- The seat between a rear axle and the frame that it swings on, one on each side.
- Datum: the middle of the axle's pad; x outward, y rearward.
- The pad is 44 mm wide and 110 long, 14 mm thick, and has holes for M10 bolts at y = ±42. Bolts go in from above; below the front one, a frame tube leaves no room for a nut.
- That 40 mm tube lies beneath. Its centre line comes from x = -165, y = -272 and ends at x = 5, y = -15.
- A damper bracket, 40 mm wide and 32 long, stands on top at x = 50, y = -110. It pushes with 3.1 kN.
- On one side a lug 64 mm wide, centred on x = 50, is welded underneath from y = 30 rearward.
- Kerb blows reach 6 kN. Twenty a year.

Everything here meets on two parallel faces, so the part is a flat plate, laser-cut from S355.

Its thickness comes from the bolts. With no room for a nut at the front, the plate itself is tapped M10 for both, and 12 mm lets a 25 mm bolt through the 14 mm pad engage over 11 mm, more than its own diameter.

The outline follows what it carries. It reaches 138 mm forward, 12 past the damper bracket, and 78 mm outward, 8 past it, which leaves ledges for the weld. Rearward it runs to 78 mm, so the lug laps under it by 48. On the inboard side the edge slants along with the tube and stays at least about 4 mm outside it, again for a fillet weld. Past the tube's end it steps in to 28 mm, just beyond the pad.

Nothing differs between top and bottom, so the same plate turned over serves the other side. It is tumbled before welding.

The model, in FreeCAD:

```python
"""Swing saddle. Takes the axle's pad and the damper's clevis; the origin is under the axle."""

import math

import FreeCAD as App
import Part
from FreeCAD import Vector

WHEELBASE = 1400
SADDLE_Y = (1262, 1478)
SADDLE_T = 12
PAD_BOLT_Y = 42


def outline(*corners):
    """A face through corners (x, y), or (x, y, radius) where they are rounded."""
    points = [Vector(c[0], c[1], -SADDLE_T / 2) for c in corners]
    runs = []
    for i, corner in enumerate(corners):
        point = points[i]
        if len(corner) == 2:
            runs.append([point])
            continue
        radius = corner[2]
        back = (points[i - 1] - point).normalize()
        ahead = (points[(i + 1) % len(points)] - point).normalize()
        half = back.getAngle(ahead) / 2
        setback = radius / math.tan(half)
        middle = point + (back + ahead).normalize() * (radius / math.sin(half) - radius)
        runs.append([point + back * setback, middle, point + ahead * setback])

    edges = []
    for i, run in enumerate(runs):
        edges.append(Part.LineSegment(runs[i - 1][-1], run[0]).toShape())
        if len(run) == 3:
            edges.append(Part.Arc(*run).toShape())
    return Part.Face(Part.Wire(edges))


def holes(diameter, *spots):
    return [Part.makeCylinder(diameter / 2, SADDLE_T + 2, Vector(x, y, -SADDLE_T / 2 - 1)) for x, y in spots]


front, rear = (y - WHEELBASE for y in SADDLE_Y)
plate = outline(
    (-105, front, 10), (78, front, 10), (78, rear, 5), (-28, rear, 10), (-28, -10, 30)
).extrude(Vector(0, 0, SADDLE_T))
plate = plate.cut(holes(10, (0, -PAD_BOLT_Y), (0, PAD_BOLT_Y)))

result = plate
Part.show(result)
```
